Our sheet lifter parks on four legs, and each leg slides up and down in a socket. Please design the socket.

Datum: the leg's axis, at the height of the locking pin.
- The leg is 50 mm square steel tube and slides by hand.
- A 10 mm pin crosses it horizontally. The pin's sprung ball must snap out behind the far wall, 61 mm from the shoulder under its head.
- The socket is carried on a flat steel face, 70 mm wide and 60 mm high, parallel to the pin and 30 mm from the leg's axis. The pin lies at the middle of its height.

The lifter weighs 110 kg. On an uneven floor two legs may carry it all, so count 0.55 kN up the leg. Indoors, some knocks. 800 a year.

The leg wants a little over 50 mm inside, the pin wants at most 61 mm outside, and the carrying face lies 30 mm from the axis. Square tube of 60 x 60 x 4 meets all three: 52 mm inside, so 1 mm of play a side, and 60 mm across for the pin. It is S235, since it is welded to the face.

It is sawn 60 mm long, the height of that face. The play lets a leg that reaches 270 mm below the pin swing about 9 mm at its foot (270 x 2/60), which is acceptable for parking.

One 10.5 mm hole is drilled through both walls in a single pass, so the two stay in line for the pin. The pin bears on two 4 mm walls: 550 N / (2 x 10 x 4 mm²) = 7 MPa.

The part in build123d (millimetres):

```python
"""Leg socket."""

from build123d import *

X = Vector(1, 0, 0)
Y = Vector(0, 1, 0)
BASE = (Align.CENTER, Align.CENTER, Align.MIN)
SLEEVE_TUBE = (60, 4, 7)
SLEEVE_HALF = SLEEVE_TUBE[0] / 2
SOCKET_L = 60
PIN_HOLE = 10.5


def facing(origin, way, across=None):
    """A place whose z points along way."""
    return Plane(Vector(origin), x_dir=across or (Y if abs(way.X) > 0.99 else X), z_dir=way).location


def square_tube(tube, plane):
    side, wall, radius = tube
    with BuildSketch(plane) as section:
        RectangleRounded(side, side, radius)
        RectangleRounded(side - 2 * wall, side - 2 * wall, radius - wall, mode=Mode.SUBTRACT)
    return section.sketch


def hole(at, way, size, depth, tapped=None, blind=False):
    """A drilled hole. size is a diameter or a thread; a thread runs through unless tapped gives its depth."""
    thread = size if isinstance(size, tuple) else None
    return dict(at=Vector(at), way=way, d=thread[2] if thread else size, depth=depth, thread=thread, tapped=thread and (tapped or depth), blind=blind or bool(tapped))


def drill(holes):
    """Cuts holes into the part that is being built."""
    for h in holes:
        with Locations(facing(h["at"], h["way"])):
            Cylinder(h["d"] / 2, h["depth"], align=BASE, mode=Mode.SUBTRACT)
            if h["thread"]:
                Cylinder(h["thread"][0] / 2, h["tapped"], align=BASE, mode=Mode.SUBTRACT)
        if h["blind"]:
            with Locations(facing(h["at"] + h["way"] * h["depth"], h["way"])):
                Cone(h["d"] / 2, 0, 0.3 * h["d"], align=BASE, mode=Mode.SUBTRACT)


SOCKET_HOLES = [hole((0, -SLEEVE_HALF, 0), Y, PIN_HOLE, SLEEVE_TUBE[0])]

with BuildPart() as socket:
    extrude(square_tube(SLEEVE_TUBE, Plane.XY), SOCKET_L / 2, both=True)
    drill(SOCKET_HOLES)

result = socket.part
```
